Inside each pole of a 12 kV breaker, this part carries 630 A from a flexible copper strap down to the lower contact arm, and centres the vacuum interrupter's foot. Measure down from the housing's seam and back from the pole's axis.

- Interrupter guide: a flanged bush needs a 32 mm bore on the axis, its top face 18 down, and 4 mm peg holes 20.5 to each side.
- Strap: 40 wide, on an upright face 70 back, M10 at 79 down. Its upper end rises to 34 down, 31 with worn contacts.
- Arm: 40 x 15, its lower face flush with the bulkhead at 177.5 down. M8 at 66 back, 10 to each side.
- Bulkhead: M8 at 66 back, 37 to each side. Near it, keep live metal at least 50 back, away from earthed linkage.

Room ends 84 back and 50 to each side. At 63 kA peak, half of the pole's 1.5 kN side force reaches the guide. Make 4,500 a year.

The current has to climb from the bulkhead to the strap, and the guide sits higher still. One casting in A356 does both jobs. A permanent mould suits 4,500 a year; the faces that bear are then milled.

The riser is 60 wide and 11 thick in the middle, thinning to 9 by draft. That is about 590 mm², so it runs at 630 / 590 = 1.1 A/mm², and aluminium is enough. Its width lies across the pole, in line with the short-circuit force: 750 N × 120 mm = 90 N m gives about 17 MPa at its foot. The guide stands 76.5 mm in front of the riser's middle, so the same force also twists the riser: 750 N × 76.5 mm = 57 N m gives about 34 MPa of shear, which weighs as much as 34 × √3 = 59 MPa of tension. A356 yields at about 83 MPa even as cast, so the riser holds.

The ring on top is 10 thick and ends at 28 down, 3 mm above the strap even with worn contacts. The foot is 96 wide, with a bed 44 wide and 15 deep that sets the arm flush with the bulkhead. It stops 52 behind the axis to keep its distance from the linkage.

CAD program (CadQuery, mm):

```python
"""Lower terminal. Rises from the lower arm to the foil pack; its ring centres the interrupter. In the solid, z runs down from the seam and x forward from the pole's axis.
SEAM, FOIL_BOLT_Z and the levels from STEM_TOP to RING_TOP count upward instead, from 379 below the seam."""

import cadquery as cq

SIDES = (-1, 1)
CAST_DRAFT = 2
CAST_STOCK = 2
SEAM = 379
ARM_H = 170
ARM_WIDE = 40
ARM_T = 15
ARM_ROOT, TERMINAL_BOLT_X = -52, -66  # live metal stays 120 of air from the linkage under the pole
ARM_BOLTS, TERMINAL_BOLTS = ([(TERMINAL_BOLT_X, s * y) for s in SIDES] for y in (10, 37))
BULKHEAD = (ARM_H + ARM_T / 2, ARM_H + ARM_T / 2 + 12)
TERMINAL_REAR, TERMINAL_HALF, TERMINAL_T = -82, 48, 20
TERMINAL_H, ARM_BED = ARM_H - ARM_T / 2 - TERMINAL_T, ARM_WIDE + 4
UPPER_FRONT = 30
LOWER_FRONT = ARM_ROOT
RISER_HALF = 30
FOIL_PAD = 24
STEM_TOP = SEAM + TERMINAL_H
STEM_HEAD = 5
END_CAP_HIGH = 10
END_CAP_BORE = 32
CERAMIC_LONG = 130
CERAMIC_TOP = STEM_TOP - STEM_HEAD - END_CAP_HIGH
CERAMIC_FOOT = CERAMIC_TOP - CERAMIC_LONG
BOTTLE_FOOT = CERAMIC_FOOT - END_CAP_HIGH
BUSH_FLANGE = 4
BUSH_PEG = 20.5
BUSH_PEG_D = 4
RING_T = 10
BOTTLE_FLOAT = 1.5  # the interrupter hangs from the upper terminal; this gap takes up the scatter of shells and brazed joints
RING_TOP = BOTTLE_FOOT - BOTTLE_FLOAT - BUSH_FLANGE  # when the contacts touch, the foil pack is 6 under the ring: room for that scatter and for 3 of wear
FOIL_REAR = -70
FOIL_BOLT_Z = 300


def outline(corners):
    """A sketch through corners (u, v, radius)."""
    points = [(u, v) for u, v, _ in corners]
    sketch = cq.Sketch().polygon(points + points[:1])
    for u, v, radius in corners:
        sketch = sketch.vertices(cq.NearestToPointSelector((u, v, 0))).fillet(radius).reset()
    return sketch


def block(xs, ys, zs):
    size = [span[1] - span[0] for span in (xs, ys, zs)]
    return cq.Workplane("XY").box(*size, centered=False).translate((xs[0], ys[0], zs[0]))


def holes(d, depth, z, points):
    return cq.Workplane("XY", origin=(0, 0, z)).pushPoints(points).circle(d / 2).extrude(depth)


def rounded(us, vs, radius):
    return outline([(us[0], vs[0], radius), (us[1], vs[0], radius), (us[1], vs[1], radius), (us[0], vs[1], radius)])


def about(middle, size):
    return middle - size / 2, middle + size / 2


def both(half):
    return -half, half


def arm_bed(body):
    """Machined after casting: the faces that bear on the bulkhead, the bed for the arm, and four M8. Heights count from the seam."""
    xs = (TERMINAL_REAR - 1, UPPER_FRONT)
    return (
        body.cut(block(xs, both(TERMINAL_HALF), BULKHEAD))
        .cut(block(xs, both(ARM_BED / 2), (TERMINAL_H + TERMINAL_T, BULKHEAD[0])))
        .cut(holes(8, TERMINAL_T + ARM_T, TERMINAL_H, ARM_BOLTS + TERMINAL_BOLTS))
    )


def cast_limb(side, half):
    return (
        cq.Workplane("XZ")
        .placeSketch(side)
        .extrude(half, taper=CAST_DRAFT)
        .faces("<Y")
        .edges()
        .fillet(3)
        .mirror("XZ", union=True)
    )


def lower_terminal_casting():
    """Parted at y = 0."""
    top, under, web = SEAM - RING_TOP - CAST_STOCK, SEAM - RING_TOP + RING_T, FOIL_REAR - 1
    pad = [(x, SEAM - FOIL_BOLT_Z + s * half, 5) for s in SIDES for x, half in [(FOIL_REAR + CAST_STOCK, FOIL_PAD / 2), (web, FOIL_PAD / 2 + 5)][::s]]
    riser = [(TERMINAL_REAR, top, 12), (RISER_HALF, top, 5), (RISER_HALF, under, 5), (web, under, 6), *pad, (web, TERMINAL_H + 20, 4.5), (TERMINAL_REAR, TERMINAL_H + 20, 4.5)]
    foot = rounded((TERMINAL_REAR - 1, LOWER_FRONT), (TERMINAL_H, BULKHEAD[0] + CAST_STOCK + 1), 5)
    casting = cast_limb(outline(riser), RISER_HALF).union(cast_limb(foot, TERMINAL_HALF))
    corner = cq.selectors.BoxSelector((web - 1, -RISER_HALF, TERMINAL_H), (web, RISER_HALF, TERMINAL_H + 1))
    return casting.edges(corner).fillet(2)


ring, pad = SEAM - RING_TOP, (FOIL_REAR, 0, SEAM - FOIL_BOLT_Z)
terminal = (
    arm_bed(lower_terminal_casting())
    .cut(block((TERMINAL_REAR, RISER_HALF), both(RISER_HALF), (0, ring)))
    .cut(holes(END_CAP_BORE, RING_T, ring, [(0, 0)]))
    .cut(holes(BUSH_PEG_D + 0.1, RING_T, ring, [(0, y) for y in both(BUSH_PEG)]))
    .cut(block((FOIL_REAR, 0), both(RISER_HALF), about(pad[2], 2 * FOIL_PAD)))
    .cut(cq.Workplane("YZ", origin=pad).circle(10 / 2).extrude(TERMINAL_REAR - FOIL_REAR))
)

result = terminal
```
